Three linear axes in one machine, two of them driven by belts, use the same sliding table. Datum: the axis's middle, at the top of its guide blocks.

- Two blocks have their middles at x = ±32, y = -20 mm. Each has four M4 threads, 5 mm deep, on a 26 mm square.
- A fixed dust cover, 60 mm wide and centred, runs along the axis at 12 to 18 mm height. It passes over the table's middle, under whatever the table carries.
- The load seats at 21 mm height. Its M5 screws are at y = ±37 mm, with x = ±32 mm on two axes and ±11 mm on the third. It has seats for 4 mm dowels at x = 0, y = ±37 mm.
- A belt clamp hangs underneath by two M4 screws at x = ±9, y = 28.1 mm.
- Sensor flags screw on below with M3, at x = ±50 and ±58, y = 23.1 mm.
- At each end of the travel a bumper, 15 mm across, stops the table by its end face, at y = -24 mm and 5 mm height. It must meet the table before the blocks, which reach x = ±62.7 mm.
- Worst load: 600 N across the axis, 85 mm above the seat.

180 a year are needed.

The dust cover decides the shape: a 10 mm floor with a 10 mm wide wing along each edge. The channel is 64 mm wide, which leaves the cover 2 mm at each side and 2 mm below.

The table is 130 x 84 x 21 mm, milled from 6061 in two set-ups and anodised black. Tipping is 600 x 85 = 51 N·m, or 690 N at each wing over their 74 mm spacing. Two M5 screws a wing carry that.

Each wing has all four M5 threads, so one part serves the three axes. A blind, tight 4 mm dowel hole sits between them.

The screws into blocks and clamp are sunk until 5.6 mm remains under their heads. An M4 x 10 then enters a block by 4.4 mm and doesn't bottom. The flags' M3 threads pass through the floor.

The part in build123d (millimetres):

```python
"""Carriage. The dust cover passes between its two wings. z = 0 lies 37 mm below the top of the guide blocks."""

import math
from collections import namedtuple
from itertools import product as combinations
from build123d import *

UP = (0, 0, 1)
DOWN = (0, 0, -1)
HANGING = (Align.CENTER, Align.CENTER, Align.MAX)


def grid(xs, ys, zs=0):
    """All points with these coordinates; each is one number or several."""
    return list(combinations(*(v if isinstance(v, (tuple, list)) else (v,) for v in (xs, ys, zs))))


def pair(half, middle=0):
    return (middle - half, middle + half)


def moved(points, x=0, y=0, z=0):
    return [(p[0] + x, p[1] + y, p[2] + z) for p in points]


PITCH = {3: 0.5, 4: 0.7, 5: 0.8, 6: 1, 8: 1.25, 12: 1.75, 16: 2}
CLEARANCE = {3: 3.4, 4: 4.5, 5: 5.5, 6: 6.6, 8: 9}
COUNTERBORE = {3: 6.2, 4: 7.8, 5: 9.5, 6: 11}
TIGHT = 0.02
SMALL_DOWEL = (4, 12)
Guide = namedtuple("Guide", "width height pitch thread sink top gap block_w block_l along across deep")
GUIDE15 = Guide(15, 15, 60, 4, 5.3, 28, 4.3, 34, 61.4, 26, 26, 5)
Toothed = namedtuple("Toothed", "pitch teeth land back depth flange flange_t hub hub_l bore")
HTD3 = Toothed(3, 24, 0.38, 0.8, 1.15, 26, 1.2, 16, 7.5, 8)
SHEET_T = 1.2
MODULE_W = 84
MODULE_H = 58
RAIL_Y = -20
RAIL_SEAT = 9
CARRIAGE_L, CARRIAGE_T, WING_W, BLOCK_X = 130, 10, 10, pair(32)
CARRIAGE_Z = RAIL_SEAT + GUIDE15.top
WING_Y, WING_INNER_X, WING_OUTER_X = pair((MODULE_W - WING_W) / 2), pair(11), pair(32)
BELT_Y = 12
PULLEY_R = HTD3.pitch * HTD3.teeth / (2 * math.pi)
CLAMP_W = 10
CLAMP_SQUEEZE = 0.2
CLAMP_Y = BELT_Y + PULLEY_R + HTD3.back - CLAMP_SQUEEZE  # the face in the belt clamp that the belt's back lies on
CLAMP_HANGERS = grid(pair(9), CLAMP_Y + CLAMP_W / 2 - 1, CARRIAGE_Z)
VANE_X = 54
VANE_Y = 31.5
VANE_SCREWS = grid(pair(4), -9)


def panel(xs, ys, radius=0):
    """A rectangle between these edges."""
    with BuildSketch() as shape:
        with Locations((sum(xs) / 2, sum(ys) / 2)):
            size = abs(xs[1] - xs[0]), abs(ys[1] - ys[0])
            RectangleRounded(*size, radius) if radius else Rectangle(*size)
    return shape.sketch


def tap_drill(d):
    return round(d - PITCH[d] + 0.01, 1)


def along_z(sketch, zs, mode=Mode.ADD):
    extrude(Plane.XY.offset(zs[0]) * sketch, amount=zs[1] - zs[0], dir=UP, mode=mode)


def block(xs, ys, zs, mode=Mode.ADD):
    with Locations(tuple(sum(span) / 2 for span in (xs, ys, zs))):
        Box(*(abs(b - a) for a, b in (xs, ys, zs)), mode=mode)


def drilled(d, way, points, depth):
    with Locations(*[Plane(p, z_dir=way) for p in points]):
        Cylinder(d / 2, depth, align=HANGING, mode=Mode.SUBTRACT)


def threaded(d, way, points, depth):
    """A thread, drawn as a plain hole of its outside diameter."""
    drilled(d, way, points, depth)


def reamed(d, way, points, depth):
    """A hole that fits, H7: reamed, or bored if it is large."""
    drilled(d, way, points, depth)


def dowel_hole(dowel, way, points):
    """Blind and tight, for half of a dowel."""
    d, length = dowel
    reamed(d - TIGHT, way, points, length / 2)
    drilled(d - 0.2, way, points, length / 2 + 1)


def tapped(d, way, points, depth):
    """A blind thread, drilled on for the tap's lead."""
    threaded(d, way, points, depth)
    drilled(tap_drill(d), way, points, depth + round(3 * PITCH[d]))


def cleared(d, way, points, depth):
    drilled(CLEARANCE[d], way, points, depth)


def counterbored(d, way, points, depth, sink=None):
    cleared(d, way, points, depth)
    drilled(COUNTERBORE[d], way, points, sink or d + 0.2)


def at_z(points, z):
    return [(p[0], p[1], z) for p in points]


def block_holes(guide):
    return grid(pair(guide.along / 2), pair(guide.across / 2), guide.top)


CARRIAGE_SCREWS = [p for x in BLOCK_X for p in moved(at_z(block_holes(GUIDE15), CARRIAGE_Z + CARRIAGE_T), x, RAIL_Y)]
CARRIAGE_ROOM = MODULE_W / 2 - WING_W
CARRIAGE_GRIP = 5.6  # under its screws' heads
WING_DOWELS = grid(0, WING_Y, MODULE_H)
VANE_PLACES = grid(pair(VANE_X), VANE_Y + SHEET_T / 2, CARRIAGE_Z)

with BuildPart() as carriage:
    along_z(panel(pair(CARRIAGE_L / 2), pair(MODULE_W / 2), 2), (CARRIAGE_Z, MODULE_H))
    block(pair(CARRIAGE_L / 2), pair(CARRIAGE_ROOM), (CARRIAGE_Z + CARRIAGE_T, MODULE_H), Mode.SUBTRACT)
    counterbored(4, UP, at_z(CARRIAGE_SCREWS + CLAMP_HANGERS, MODULE_H), MODULE_H - CARRIAGE_Z, MODULE_H - CARRIAGE_Z - CARRIAGE_GRIP)
    tapped(5, UP, grid(WING_INNER_X + WING_OUTER_X, WING_Y, MODULE_H), 11)
    dowel_hole(SMALL_DOWEL, UP, WING_DOWELS)
    threaded(3, DOWN, [p for place in VANE_PLACES for p in moved(VANE_SCREWS, *place)], CARRIAGE_T)

result = carriage.part
```
